The left wall of a machine guard has a low opening, 1630 mm wide and 660 high, that must be shut against hands and weld spatter. A heavy power source behind it is drawn out through this opening for service, so one person must be able to take the part off and lift it away alone. Twelve are needed a year. Clips in the frame offer M6 threads 14 mm inside the opening's rim: along top and bottom at the middle and 715 to each side, and one at mid-height on each upright. The clips' outer faces lie in one plane, and the part sits on them. It carries nothing but an occasional knock.

Lifting it off alone sets the material. In 2 mm aluminium the panel weighs 1.63 × 0.66 × 0.002 × 2680 = 5.8 kg; steel of that thickness would weigh 17. I take 5052, which is tough enough for knocks, and powder coat it.

It is a flat laser-cut sheet, 1628 × 658. That leaves 1 mm to the frame on every side, so it drops in without scraping the coating, and no finger passes. Eight 6.6 holes meet the clips and give the screws 0.3 of freedom each way. With all eight screws out the sheet comes straight off, and the clips stay in the frame.

The corners are rounded to 2. A large flat sheet may drum when something knocks it. Folds would stiffen it, but low on the wall I accept the noise and save the work.

CAD program (CadQuery, mm):

```python
"""Low side panel."""

import cadquery as cq

CLEARANCE = {3: 3.4, 4: 4.5, 5: 5.5, 6: 6.6, 8: 9}

SHEET = 2
MODULE = 40
POST = 60
GUARD_FRONT = 30
GUARD_REAR = 1720
FOOT_RAIL_Z = 230
WAIST_Z = 950
SIDE = GUARD_REAR - GUARD_FRONT - POST
PANEL_FROM = FOOT_RAIL_Z + MODULE
CLIP_T = 16
CLIP_SCREW = 14
PANEL_GAP = 1
CLIP_MARGIN = 100

# The opening that the panel fills
width = SIDE
height = WAIST_Z - MODULE / 2 - PANEL_FROM

# The outside is toward -Y
plane = cq.Workplane("XZ", origin=(0, -CLIP_T / 2, 0))

sheet = (
    plane.rect(width - 2 * PANEL_GAP, height - 2 * PANEL_GAP)
    .extrude(SHEET)
    .edges("|Y")
    .fillet(2)
)

# Clearance holes for the clips' screws: three along the top and bottom, one up each side
along = (
    plane.rarray((width - 2 * CLIP_MARGIN) / 2, height - 2 * CLIP_SCREW, 3, 2)
    .circle(CLEARANCE[6] / 2)
    .extrude(SHEET)
)
up = (
    plane.rarray(width - 2 * CLIP_SCREW, 1, 2, 1)
    .circle(CLEARANCE[6] / 2)
    .extrude(SHEET)
)

result = sheet.cut(along).cut(up)
```
